Keep oil mist and dust from rising through a slot into an instrument's drive. The slot is in a fixed aluminium plate. A slide above the plate carries a socket that hangs through the slot, and your part moves with that slide, just below the plate.

Datum: the line through the slide's two M2 clamp screws with the slide parked, x rearward. The screws are at y ±3.9. They hold your part up against 5 mm spacers, whose ends lie 0.4 mm below the plate. The slot runs from x −31.9 to 4.0 and is 14 mm wide. The slide moves 17 mm forward and 1 mm back from here. The socket, 11 mm long and 10 mm wide, is centred at x −8.4 and rocks by up to 2°. Room: x −52 to 23.5 over the whole motion, y ±11. A cable lug passes 1.3 mm below the plate.

No load but its own weight. One per instrument, 3,000 yearly.

The plate's slot has to stay covered at both ends of the motion. So the shutter is as long as the slot plus the 18 mm of travel, plus 1.2 mm of lap at each end: 56.3 mm. It is 16.4 mm wide, with the same lap at the sides.

Only 0.9 mm separates the spacers' ends from the lug, and the lug rocks. I therefore use strip 0.3 mm thick, which leaves 0.6 mm. Strip this thin must be flat and stay flat, or it will rub on the plate, so I choose hard-rolled 301.

The socket passes through an opening of 11.8 x 10.8 mm, which is 0.4 mm clear all round. That lets it rock without touching. The same 0.4 mm remains under the plate. These gaps slow the mist but do not seal it.

Two 2.2 mm holes take the clamp screws. A laser cuts the whole outline, with no bends.

The part in CadQuery (millimetres):

```python
"""Shutter. The clamp screws' line, x = 0 in the brief, is at x = 1.9 here; z = 0 is the underside."""

import cadquery as cq

TIP_X = -85
NOSE_L = 22
BARREL_L = 51
BARREL_D = 10
BARREL_X = TIP_X + NOSE_L
PLUG_X = BARREL_X + BARREL_L
STROKE, OVERTRAVEL, PARKED = 17.5, 0.25, 1
TRAVEL = STROKE + 2 * OVERTRAVEL
SLOT_X0 = -30
SLOT_X1 = 5.9
SLOT_W = 14
SOCKET_L = 11
TAB_X = 1.9
CLAMP_SCREWS = [(TAB_X, -3.9), (TAB_X, 3.9)]
SHUTTER_T = 0.3
SHUTTER_LAP = 1.2
SHUTTER_GAP = 0.4

window = (
    cq.Workplane("XY", origin=(PLUG_X + SOCKET_L / 2, 0, 0))
    .rect(SOCKET_L + 2 * SHUTTER_GAP, BARREL_D + 2 * SHUTTER_GAP)
    .extrude(SHUTTER_T)
    .edges("|Z")
    .fillet(SHUTTER_GAP)
)

shutter = (
    cq.Workplane("XY", origin=(SLOT_X0 - PARKED - SHUTTER_LAP, 0, 0))
    .box(
        SLOT_X1 - SLOT_X0 + TRAVEL + 2 * SHUTTER_LAP,
        SLOT_W + 2 * SHUTTER_LAP,
        SHUTTER_T,
        centered=(False, True, False),
    )
    .edges("|Z")
    .fillet(2)
    .cut(window)
    .faces(">Z")
    .workplane(origin=(0, 0, 0))
    .pushPoints(CLAMP_SCREWS)
    .hole(2 * 1.1)
)

result = shutter
```
